Please design the stand-offs that carry the push handle of a 118 kg wheeled cabinet. Two sit on each side, 40 mm apart along the handle.

Datum is the outer face of the frame's side plate, 8 mm mild steel with a 12 mm locating hole for each stand-off. The handle's seat lies 72 mm out from it, and an M8 screw from outside reaches 18 mm past that seat. In between, the stand-off passes a 36 mm hole in a plastic side cover. With the stand-offs in place, that cover is fitted by sliding it 7 mm forward along the cabinet. Its hole then sits with its middle 3.5 mm ahead of the stand-off's, and starts the slide as far behind.

Somebody may lean on the handle's rear bar with 400 N, 289 mm behind the middle of each pair. Nothing may stick out behind the side plate. 800 a year.

Half the 400 N goes to each side. Its lever makes 200 × 289 / 40 = 1,445 N in each stand-off, and the rear one also takes 100 N directly. So about 1,550 N acts 72 mm from the plate.

A solid round bar of 25 mm diameter sees 1,550 × 72 / 1,534 = 73 MPa at its root, comfortable for mild steel. It also leaves 11 mm in the cover's 36 mm hole, of which the slide uses 7.

Mild steel welds straight to the side plate, so no screws are needed inside. A pilot 11.9 mm across and 6 mm long drops into the plate's hole and holds the bar in place for welding. It ends 2 mm short of the plate's back.

The outer end is faced square at 72 mm and tapped M8 to 21 mm, 3 mm deeper than the screw reaches. The whole part is turned from bar, then coated with the frame.

The part in build123d (millimetres):

```python
"""Handle spacer."""

import math
from collections import namedtuple
from build123d import *

LEAD = 0.5  # lead-in chamfer
SKIN = 3  # wall of the formed covers
HALF_WIDTH = 210
HANDLE_Y = HALF_WIDTH + 1
SPACER_D, SPACER_PILOT, HANDLE_SEAT = 25, 12, 2  # the spacers are welded to the frame; their seats are milled this deep into the handle
TUBE_R = 4
STEEL = 8
STAND_OFF = 62  # between the frame and the covers
FRAME_Y = HALF_WIDTH - SKIN - STAND_OFF  # the frame's outer faces
PITCH = {2: 0.4, 2.5: 0.45, 3: 0.5, 4: 0.7, 5: 0.8, 6: 1, 8: 1.25, 10: 1.5, 12: 1.75}
TAP_DRILL = {2: 1.6, 2.5: 2.05, 3: 2.5, 4: 3.3, 5: 4.2, 6: 5, 8: 6.8, 10: 8.5, 12: 10.2}
DOWN = (0, 0, -1)
Bore = namedtuple("Bore", "at along d depth tap thread sink ream through", defaults=(0, 0, 0, False, False))


def facing(at, way):
    """The place at a point whose z points that way."""
    return Plane(origin=at, z_dir=way).location


def tapped(at, along, size, thread, through=False):
    return Bore(at, along, TAP_DRILL[size], thread + (0 if through else 2 * PITCH[size]), size, thread, through=through)


def drill(holes):
    """Cuts these holes from the part that is being built."""
    tools = []
    for h in holes:
        r, rim = h.d / 2, (h.tap or h.d) / 2
        points = [(0, -1), (h.sink / 2 + 1, -1), (rim, h.sink / 2 - rim)] if h.sink else [(0, -1), (rim, -1)]
        if h.through:
            points += [(rim, h.depth + 1), (0, h.depth + 1)]
        else:
            points += [(rim, h.thread), (r, h.thread)] * bool(h.tap) + [(r, h.depth), (0, h.depth + 0.6 * r)]
        tools.append(Solid.revolve(Face(Wire.make_polygon([(x, 0, z) for x, z in points])), 360, Axis.Z).moved(facing(h.at, h.along)))
    add(tools, mode=Mode.SUBTRACT)


def corners(points):
    """The corners of a polygon of (x, y) or (x, y, radius): the start, middle and end of each one's arc, or its one point."""
    out = []
    for k, p in enumerate(points):
        a, b, c = (Vector(*q[:2]) for q in (points[k - 1], p, points[(k + 1) % len(points)]))
        if len(p) < 3 or not p[2]:
            out.append([b])
            continue
        u, v = (a - b).normalized(), (c - b).normalized()
        half = math.acos(u.dot(v)) / 2
        out.append([b + u * (p[2] / math.tan(half)), b + (u + v).normalized() * (p[2] / math.sin(half) - p[2]), b + v * (p[2] / math.tan(half))])
    return out


def outline(points, plane=Plane.XY):
    """The face inside a polygon with rounded corners."""
    bends, edges = [[plane.from_local_coords(p) for p in c] for c in corners(points)], []
    for this, following in zip(bends, bends[1:] + bends[:1]):
        edges += [Edge.make_three_point_arc(*this)] if len(this) == 3 else []
        edges += [Edge.make_line(this[-1], following[0])] if (this[-1] - following[0]).length > 1e-6 else []
    return Face(Wire(edges))


def chamfered(section):
    """A section of (r, z) or (r, z, chamfer) as plain points."""
    out = []
    for k, p in enumerate(section):
        b = Vector(*p[:2])
        ways = [(Vector(*q[:2]) - b).normalized() * p[2] for q in (section[k - 1], section[(k + 1) % len(section)])] if len(p) > 2 else [Vector()]
        out += [((b + w).X, (b + w).Y) for w in ways]
    return out


def turned(section, mode=Mode.ADD, at=Location()):
    """Revolves a section of (r, z) or (r, z, chamfer) about z, into the part that is being built."""
    rounded(chamfered(section), mode, at)


def rounded(section, mode=Mode.ADD, at=Location()):
    """Revolves a section of (r, z) or (r, z, radius) about z, into the part that is being built."""
    add(Solid.revolve(outline(section, Plane.XZ), 360, Axis.Z).moved(at * Rot(0, 0, 173)), mode=mode)


GUSSET_Y = FRAME_Y - TUBE_R  # the side plate's outer face, from the cabinet's middle
SPACER_L = HANDLE_Y + HANDLE_SEAT - GUSSET_Y


def spacer_section():
    pilot = (SPACER_PILOT - 0.1) / 2
    return [(0, 2 - STEEL), (pilot, 2 - STEEL, LEAD), (pilot, 0), (SPACER_D / 2, 0), (SPACER_D / 2, SPACER_L, 1), (0, SPACER_L)]


def spacer_holes():
    return [tapped((0, 0, SPACER_L), DOWN, 8, 21)]


with BuildPart() as spacer:
    turned(spacer_section())
    drill(spacer_holes())

result = spacer.part
```
